- Carries one end of a drop-down service door on an instrument's front panel. The same part serves left and right.
- Datum: the pivot axis, and a plane square to it that faces the door's lug.
- Door lug: 3 thick, starts 0.5 outboard of the plane, and turns on a 4 mm shoulder screw. The screw's M3 end passes inboard to a nut.
- Panel: flat pad 10.5 behind the axis, reaching 34 inboard, and 7.5 above and 7.4 below the axis. It has pilot holes for 2.9 tapping screws at 13 and 26 inboard, level with the axis.
- Load: 15 N at the pivot in any direction, taken by one bracket at worst. Pressing the door open puts up to 28 N on each bracket, down and back.
- The door opens 93° and stops against the bracket; the bench takes a hand that leans on it. The lower edge of the door's front wall then lies 8 behind the axis and 3.5 below it.
- Two per instrument, 800 a year.

A small L does the job: a foot on the pad and an arm that reaches 10.5 mm forward to the pivot. It is laser-cut and bent from 1.5 mm steel DC01, then black zinc plated.

The worst bending comes from 15 N pulling forward and inboard at once. It acts 15 mm outboard of the first screw and 9.75 mm in front of the foot's middle, a lever of √(15² + 9.75²) = 17.9 mm: 15 x 17.9 / (8.8 x 1.5² / 6) = 81 MPa beside the screw's hole. Opening twists the foot with at most 28 x 10.5 / (0.288 x 7 x 1.5²) = 65 MPa of shear. The steel yields at 140 MPa or more, about 80 MPa in shear.

The arm is 7 mm wide, so that its lower edge stops the door at 93°. The arm's end is rounded around a 3.1 mm hole, a close fit for the pivot screw's M3 end. The foot is 32 mm long and widens to 12 mm where the two screws pass, so there is metal around their 3.2 mm holes. It stays within the pad.

The shape is symmetrical above and below the axis. Turned over, the same bracket fits the other side.

The model, in FreeCAD:

```python
"""Hinge bracket, as it sits on the left.

The origin lies in the datum plane, on the pad's face, 10.5 behind the pivot axis and level with it.
x runs inboard, y to the back and z up. SERVICE_AXIS (y, z) and HINGE_Y are places in the instrument.
"""

import math

import FreeCAD as App
import Part
from FreeCAD import Vector

X, Y, Z = Vector(1, 0, 0), Vector(0, 1, 0), Vector(0, 0, 1)
SKIN = 1.5
SERVICE_AXIS = (-43, 28)
HINGE_Y = -32.5
HINGE_SCREWS = (13, 26)

reach = SERVICE_AXIS[0] - HINGE_Y

# Bent sheet: the inside radius is SKIN
bend = Vector(2 * SKIN, -2 * SKIN, -3.5)
diagonal = Vector(-1, 1, 0) * math.sqrt(0.5)
p1 = Vector(32, 0, -3.5)
p2 = bend + Y * (2 * SKIN)
p3 = bend - X * (2 * SKIN)
p4 = Vector(0, reach, -3.5)
p5 = Vector(SKIN, reach, -3.5)
p6 = bend - X * SKIN
p7 = bend + Y * SKIN
p8 = Vector(32, -SKIN, -3.5)
section = Part.Wire([
    Part.makeLine(p1, p2),
    Part.Arc(p2, bend + diagonal * (2 * SKIN), p3).toShape(),
    Part.makeLine(p3, p4),
    Part.makeLine(p4, p5),
    Part.makeLine(p5, p6),
    Part.Arc(p6, bend + diagonal * SKIN, p7).toShape(),
    Part.makeLine(p7, p8),
    Part.makeLine(p8, p1),
])
strip = Part.Face(section).extrude(Z * 7)

ear = Part.makeCylinder(7 / 2, SKIN, Vector(0, reach, 0), X)
plate = Part.makeBox(32 - 6, SKIN, 12, Vector(6, -SKIN, -6))
bracket = strip.fuse([ear, plate]).removeSplitter()

holes = [Part.makeCylinder(3.1 / 2, SKIN, Vector(0, reach, 0), X)]
holes += [Part.makeCylinder(3.2 / 2, SKIN, Vector(x, 0, 0), -Y) for x in HINGE_SCREWS]

result = bracket.cut(holes).removeSplitter()
Part.show(result)
```
